Closing the electronics end of a servo actuator against splashes (IP44), this part also takes away the heat of six power transistors. Measured rearwards from its joint with the housing, a housing rim of 46.5 mm stands 2.7 high, carrying a stretched O-ring of 1 mm cord; a round board of 43.6 mm ends at 10.6; the transistors reach 11.5 and the tallest parts 12.4; and a soft heat pad, 9 x 15 x 2, goes behind the transistors, 13.55 below the axis. The housing has four M2 threads at ±13.5 vertically and ±22 across, and a 2 mm dowel standing out 2.4, placed 22.4 below the axis and 13 to the right as seen from the front. Four M3 mounting bolts on a 58 circle need key access past it, a connection box lies 25.2 above the axis, and 800 are wanted a year.

Heat and sealing both suit a solid aluminium cap, milled from 6061-T6 plate, inside first, and anodised clear. At 800 a year that needs no tooling.

It is 14 deep with a 1.3 floor, which leaves 0.3 above the tallest parts. A 0.4 recess locates the heat pad, and the pad is squeezed from 2.0 to 1.6 on the transistors.

The outline is a 50 square with its corners cut back at R5 for the bolt heads and their key. Its top stays 0.2 below the box, so the cover comes off with the box in place.

A 46.54 bore pilots on the rim. In front of it a 48 mm groove squeezes the O-ring to 0.75. The wall is 1 mm there at the sides and thins to 0.7 at the corner reliefs, the cover's weakest place. M2 screws sit in counterbores, flush with the rear.

The model, in build123d:

```python
"""Rear cover, from its joint with the housing at z = 0: x up, y to the right as seen from the front, z to the rear."""

from math import radians, tan
from build123d import *

SQUARE = 50
LENGTH = 51.5
SIDE_W, SIDE_EDGE_R, TOP_W, TOP_EDGE_R, RELIEF_R = 33, 2, 31, 1.6, 5
LEAD_IN, EDGE = 0.3, 0.2
BOND = 0.04
M2_CLEAR = 2.2
M2_HEAD = 4.2
DOWEL_CLEAR = 2.1
DOWEL_L = 6
POINT = tan(radians(31))  # slope of a 118 degree drill point
HOUSING_AT = 8
HOUSING_L = 29.5
GLAND_DEPTH = 0.75
GLAND_W = 1.4
PLATE_D = 45
RIM_D = 46.5
RIM_L = 2.7
FET_ROWS = (-11.2, -15.9)
PAD_L = 9
PAD_W = 15
PAD_R = 2
PAD_SEAT = 0.4
PAD_PLAY = 0.4
PAD_PLACE = (sum(FET_ROWS) / 2, 0)
COVER_AT = HOUSING_AT + HOUSING_L
COVER_L, COVER_EDGE_R = LENGTH - COVER_AT, 1.5
COVER_FLOOR, COVER_GLAND_D, COVER_PILOT_L = 1.3, RIM_D + 2 * GLAND_DEPTH, RIM_L + LEAD_IN
COVER_SCREW_X = 13.5
COVER_SCREW_Y = 22
COVER_HEAD_L = 2.1
COVER_DOWEL = (-22.4, 13)


def corners(x, y):
    return [(x, y), (-x, y), (-x, -y), (x, -y)]


COVER_SCREWS = corners(COVER_SCREW_X, COVER_SCREW_Y)
HOUSING_DOWEL_L = 3.6


def section(points):
    """Half section of a turned shape, from (diameter, z) corners."""
    with BuildSketch(Plane.XZ, mode=Mode.PRIVATE) as half:
        Polygon(*[(d / 2, z) for d, z in points], align=None)
    return half.sketch


def drilled(d, depth, core=None, core_depth=None, sink=None):
    """A blind hole that goes down from z = 0: d to depth, then the drill's core and point, with a countersunk mouth."""
    core, core_depth, sink = core or d, core_depth or depth, sink or d + 2 * EDGE
    step = [(d, -depth), (core, -depth)] if core < d else []
    with BuildPart(mode=Mode.PRIVATE) as hole:
        revolve(section([(0, 0), (sink, 0), (d, (d - sink) / 2), *step, (core, -core_depth), (0, -core_depth - core / 2 * POINT)]), Axis.Z)
    return hole.part


def front(z, places):
    """Places of holes that enter from the front."""
    return Locations(*[Location((x, y, z), (180, 0, 0)) for x, y in places])


def rear(z, places):
    return Locations(*[(x, y, z) for x, y in places])


def body_outline():
    """The square with its four corner reliefs, which leave room for the mounting bolts."""
    with BuildSketch(mode=Mode.PRIVATE) as outline:
        RectangleRounded(SQUARE, TOP_W, TOP_EDGE_R)
        RectangleRounded(SIDE_W, SQUARE, SIDE_EDGE_R)
        fillet(outline.vertices().sort_by_distance((0, 0, 0))[:4], RELIEF_R)
    return outline.sketch


room, pilot = COVER_L - COVER_FLOOR, RIM_D + BOND
with BuildPart() as cover:
    extrude(body_outline(), COVER_L)
    fillet(cover.edges().group_by(Axis.Z)[-1], COVER_EDGE_R)
    chamfer(cover.edges().group_by(Axis.Z)[0], EDGE)
    # Gland for the O-ring on the housing's rim, pilot, and room for the boards
    revolve(section([(0, 0), (COVER_GLAND_D + 2 * LEAD_IN, 0), (COVER_GLAND_D, LEAD_IN), (COVER_GLAND_D, GLAND_W), (pilot + 2 * EDGE, GLAND_W), (pilot, GLAND_W + EDGE),
                     (pilot, COVER_PILOT_L), (PLATE_D, COVER_PILOT_L), (PLATE_D, room), (0, room)]), Axis.Z, mode=Mode.SUBTRACT)
    with BuildSketch(Plane.XY.offset(room)):
        with Locations(PAD_PLACE):
            RectangleRounded(PAD_L + PAD_PLAY, PAD_W + PAD_PLAY, PAD_R + PAD_PLAY / 2)
    extrude(amount=PAD_SEAT, mode=Mode.SUBTRACT)
    with rear(COVER_L, COVER_SCREWS):
        CounterBoreHole(M2_CLEAR / 2, M2_HEAD / 2, COVER_HEAD_L)
    with front(0, [COVER_DOWEL]):
        add(drilled(DOWEL_CLEAR, DOWEL_L - HOUSING_DOWEL_L + 0.5), mode=Mode.SUBTRACT)

result = cover.part
```
